Each landing leg of a 25 kg drone hangs from the underside of its frame plate by one fitting. Measure from the plate's underside, at the fitting's centre. Four M4 screws come down through the plate, 10 mm to each side both ways. The leg is a 20 mm aluminium tube that lies level here, its axis 29 mm down; it comes in from outside and ends 13 mm inward of the centre. On assembly the fitting must still slide about 1 mm along the leg to find the plate's holes. A shell's floor, 11.5 to 13 mm down, leaves an opening of 35 mm along the leg by 31 mm across, with corners of 3 mm radius. A hard landing pushes the foot up with 123 N, 196 mm outward and 50 mm to the side. 480 a year.

The landing load makes 123 N × 196 mm = 24 N m at the plate and twists the leg by about 6 N m. The fitting therefore needs a long grip and firm threads. I mill it from 6061-T6, with one section along its whole 32 mm, so profile and bore are cut end-on.

It is 28 mm wide and passes the shell's opening with 1.5 mm on each side and 0.9 mm at the rounded corners. The bore is 20.2 mm and 30 mm deep. A 2 mm lip at the end stops the tube and leaves the 1 mm of slide.

A 3 mm slit runs down from the bore between two ears. Two M4 screws, 47 mm below the plate, pull it shut, so grip and angle can be set last. The four plate threads are 10 mm deep. Across their 20 mm spacing, two screws share 1.2 kN, about 600 N each, and the twist adds some 150 N to one of them. An 11 mm hole runs lengthwise above the bore.

CAD program (build123d, mm):

```python
"""Leg socket."""

from build123d import *

CLEAR = {3: 3.4, 4: 4.5, 5: 5.5, 6: 6.6}    # clearance holes
PITCH = {3: 0.5, 4: 0.7, 5: 0.8, 6: 1.0}
LEAD_IN = 0.5
LEG_D = 20
SOCKET_L = 32
SOCKET_W = 28
SOCKET_DROP = 29
SOCKET_EAR = (16, 52)
SOCKET_SCREW = 10
SOCKET_PINCH, SOCKET_SLIT, SOCKET_WINDOW, SOCKET_THREAD_L = (8, 47), 3, (11, 9), 10
SOCKET_BORE, SOCKET_LEAD_IN, SOCKET_STOP, SOCKET_STOP_D = LEG_D + 0.2, 1, 2, 17
UP = (Align.CENTER, Align.CENTER, Align.MIN)
DOWN = (Align.CENTER, Align.CENTER, Align.MAX)
X, Y, Z = Vector(1, 0, 0), Vector(0, 1, 0), Vector(0, 0, 1)
BOTH = (1, -1)


def at(point, way=Z):
    """A place whose z points along way."""
    return Plane(origin=point, z_dir=way).location


def four(x, y):
    return [(x, y), (-x, y), (-x, -y), (x, -y)]


def rod(start, way, d, length, mode=Mode.ADD):
    with Locations(at(start, way)):
        Cylinder(d / 2, length, align=UP, mode=mode)


def hole(mouth, way, d, depth):
    rod(mouth, way, d, depth, Mode.SUBTRACT)


def cross_hole(middle, way, d, length):
    hole(Vector(middle) - Vector(way) * (length / 2), way, d, length)


def tapped(mouth, way, d, depth):
    """A blind thread, and its core hole three pitches deeper."""
    hole(mouth, way, d, depth)
    hole(mouth, way, d - PITCH[d], depth + 3 * PITCH[d])


def lead_in(mouth, way, d, size=LEAD_IN):
    with Locations(at(mouth, way)):
        Cone(d / 2 + size, d / 2, size, align=UP, mode=Mode.SUBTRACT)


def corners(sketch, *points):
    return [sketch.vertices().sort_by_distance((*p, 0))[0] for p in points]


def socket_section():
    ear_w, ear_drop = SOCKET_EAR
    with BuildSketch() as section:
        Rectangle(SOCKET_W, SOCKET_DROP, align=(Align.CENTER, Align.MAX))
        Rectangle(ear_w, ear_drop, align=(Align.CENTER, Align.MAX))
        with Locations((0, -SOCKET_DROP)):
            Circle(SOCKET_W / 2)
        fillet(corners(section, (ear_w / 2, -40), (-ear_w / 2, -40)), 4.2)
    return section.sketch


with BuildPart() as socket:
    extrude(Plane.YZ * socket_section(), SOCKET_L / 2, both=True)
    mouth = (SOCKET_L / 2, 0, -SOCKET_DROP)
    hole(mouth, -X, SOCKET_STOP_D, SOCKET_L)
    hole(mouth, -X, SOCKET_BORE, SOCKET_L - SOCKET_STOP)
    lead_in(mouth, -X, SOCKET_BORE, SOCKET_LEAD_IN)
    cross_hole((0, 0, -SOCKET_WINDOW[1]), X, SOCKET_WINDOW[0], SOCKET_L)
    with Locations((0, 0, -SOCKET_DROP)):
        Box(SOCKET_L, SOCKET_SLIT, SOCKET_DROP, align=DOWN, mode=Mode.SUBTRACT)
    for s in BOTH:
        hole((s * SOCKET_PINCH[0], 0, -SOCKET_PINCH[1]), Y, CLEAR[4], SOCKET_W)
        hole((s * SOCKET_PINCH[0], 0, -SOCKET_PINCH[1]), -Y, 4, SOCKET_W)
    for x, y in four(SOCKET_SCREW, SOCKET_SCREW):
        tapped((x, y, 0), -Z, 4, SOCKET_THREAD_L)

result = socket.part
```
